A robot's upper arm rolls about a hollow spindle fixed in the shoulder. From the shoulder centre, along the roll axis: the carrier has a flat at 39 with a 36 mm pilot bore and four M5 threads on a 52 mm circle. Pairs of 40 × 52 × 7 mm bearings start at 57 and at 117, and an M40 × 1.5 lock nut, 7 mm wide, clamps them from 131. Two ropes run inside. They wander as the elbow bends and the arm rolls, and reach out to 14 mm from the axis at 57 and to 17 mm at 139, just past the nut. The spindle must also stop the roll at 159° each way from the middle, by meeting a lug on the rolling part. That lug is 30° wide, reaches in to 29 mm radius and lies between 50.5 and 55.8. In the middle of the roll it stands midway between two of the M5 threads. Bending at the inner bearings peaks at 170 Nm, and roll torque at 90 Nm. We need four a year.

Bending decides the section. The journal is 40 mm outside and 35 mm inside, so the 2.5 mm wall sees 170,000 × 20 / 52,000 = 65 MPa. That is low for 7075. The bore leaves 1.5 mm round the ropes at the foot, where it is 31 mm. At the outer end a 34 mm bore would leave them nothing, and they could rub on its edge. So the bore is 35 mm from 57 outward. That leaves 0.5 mm round the ropes and 1.6 mm of wall under the thread.

The spindle is turned and threaded in one piece. A 3 mm spigot centres it in the carrier, and a 65 mm flange 6 mm thick takes the four M5 screws. A 43 mm neck leads to the bearing shoulder at 57. One nut then clamps both pairs and the spacer between them.

The stop is part of the same piece. The flange is first turned 10.3 mm too thick, and the mill clears it all round except for a lug 12° wide. With the 30° lug that leaves 159° each way. It stays joined to both flange and neck, with large radii at its root. The screw heads end at 50, so the moving lug passes 0.5 mm over them.

The part in build123d (millimetres):

```python
"""Spindle."""

import math
from collections import namedtuple
from build123d import *

SLIP = 0.04
LEAD_IN = 0.5
CLEARANCE = {2: 2.4, 2.5: 2.9, 3: 3.4, 4: 4.5, 5: 5.5, 6: 6.6, 8: 9, 10: 11}
BEARINGS = {"MR63": (3, 6, 2.5), "F3-8M": (3, 8, 3.5), "F4-9M": (4, 9, 4), "686": (6, 13, 5), "688": (8, 16, 5), "6800": (10, 19, 5), "6901": (12, 24, 6), "6805": (25, 37, 7),
            "6806": (30, 42, 7), "6808": (40, 52, 7), "6810": (50, 65, 7), "6812": (60, 78, 10), "6814": (70, 90, 10), "6820": (100, 125, 13)}
Nut = namedtuple("Nut", "thread pitch outside width")
SPINDLE_NUT = Nut(40, 1.5, 50, 7)
Z = Vector(0, 0, 1)
DIFF_STEPS = ((33, 55.5), (37, 62), (41, 69), (45, 75.5))  # steps of the rope drive that rolls the arm: radius on the rolling part, and on the pulleys that turn it
DIFF_GAP = 0.3
BARREL_FLAT = 39
SPINDLE_SEATS, SPINDLE_SCREWS, SPINDLE_PILOT, SPINDLE_FLANGE = (57, 117), 52, 36, 6
SPINDLE_PAIR = 2 * BEARINGS["6808"][2]  # each seat holds a matched pair
SPINDLE_NUT_AT = SPINDLE_SEATS[1] + SPINDLE_PAIR
SPINDLE_D = 65
SPINDLE_NECK = 43
LUG_HALF = 6
LUG_ROOT = 8.5
LUG_GAP = 0.5


def polar(radius, angle, z=0):
    return Vector(radius * math.cos(math.radians(angle)), radius * math.sin(math.radians(angle)), z)


def circle_of(count, d, z=0, start=0):
    return [polar(d / 2, start + 360 * k / count, z) for k in range(count)]


SHARP = "only deburred"


def broken(steps, edge=LEAD_IN):
    """The outline (diameter, z) of a turned piece, as (radius, z) with its square outside corners chamfered, but for those that are marked SHARP."""
    points = [Vector(d / 2, z) for d, z, *_ in steps]
    sense = math.copysign(1, sum(a.cross(b).Z for a, b in zip(points, points[1:] + points[:1])))
    out = []
    for step, before, here, after in zip(steps, points[-1:] + points, points, points[1:] + points[:1]):
        a, b = before - here, after - here
        size = math.floor(10 * min(edge, a.length / 4, b.length / 4) + 1e-6) / 10
        square = abs(a.dot(b)) < 1e-6 and b.cross(a).Z * sense > 0 and here.X > 0 and SHARP not in step
        out += [here + a.normalized() * size, here + b.normalized() * size] if square and size else [here]
    return [(round(p.X, 4), round(p.Y, 4)) for p in out]


def section(steps, edge=LEAD_IN):
    """The half section of a turned piece, to revolve about z."""
    return Face(Wire.make_polygon([(r, 0, z) for r, z in broken(steps, edge)]))


def outline(corners, plane=Plane.XY):
    """A flat outline through corners (x, y) or (x, y, radius)."""
    face = Face(Wire.make_polygon([c[:2] for c in corners]))
    for x, y, radius in [c for c in corners if len(c) == 3]:
        face = face.fillet_2d(radius, [min(face.vertices(), key=lambda v: math.hypot(v.X - x, v.Y - y))])
    return plane * (face if face.normal_at().Z > 0 else -face)


def cut(spots, way, steps):
    """Takes a turned shape (diameter, depth) out of the piece at each spot, going in along way."""
    tool = Solid.revolve(section(steps, 0), 360, Axis.Z)
    add([Plane(spot, z_dir=way) * tool for spot in spots], mode=Mode.SUBTRACT)


def through(spots, way, d, depth):
    cut(spots, way, [(0, 0), (d, 0), (d, depth), (0, depth)])


SPINDLE_END = SPINDLE_NUT_AT + SPINDLE_NUT.width + 1
FLANGE_TOP, OUTPUT_UNDER = BARREL_FLAT + SPINDLE_FLANGE, DIFF_STEPS[0][1] + DIFF_GAP
LUG_TOP = OUTPUT_UNDER - LUG_GAP


def spindle_steps(flange_top):  # its end is threaded M40 x 1.5
    return [(31, BARREL_FLAT - 3), (SPINDLE_PILOT - SLIP, BARREL_FLAT - 3), (SPINDLE_PILOT - SLIP, BARREL_FLAT), (SPINDLE_D, BARREL_FLAT), (SPINDLE_D, flange_top), (SPINDLE_NECK, flange_top),
            (SPINDLE_NECK, SPINDLE_SEATS[0]), (40, SPINDLE_SEATS[0]), (40, SPINDLE_END), (35, SPINDLE_END), (35, SPINDLE_SEATS[0]), (31, SPINDLE_SEATS[0])]


def all_but(half, middle, inside, outside):
    """A ring without the sector that is left standing as a lug."""
    with BuildSketch() as sketch:
        Circle(outside / 2)
        Circle(inside / 2, mode=Mode.SUBTRACT)
        add(outline([(0, 0), *[tuple(polar(outside, middle + side * half))[:2] for side in (-1, 1)]]), mode=Mode.SUBTRACT)
    return sketch.face()


def spindle_relief():
    face = all_but(LUG_HALF, 0, SPINDLE_NECK, SPINDLE_D + 40)
    return Pos(0, 0, FLANGE_TOP) * face.fillet_2d(LUG_ROOT, [v for v in face.vertices() if v.X > 0 and abs(math.hypot(v.X, v.Y) - SPINDLE_NECK / 2) < 0.01])


with BuildPart() as part:
    revolve(section(spindle_steps(LUG_TOP)), Axis.Z)
    extrude(spindle_relief(), LUG_TOP - FLANGE_TOP, dir=Z, mode=Mode.SUBTRACT)
    through(circle_of(4, SPINDLE_SCREWS, BARREL_FLAT, 45), Z, CLEARANCE[5], SPINDLE_FLANGE)

result = part.part
```
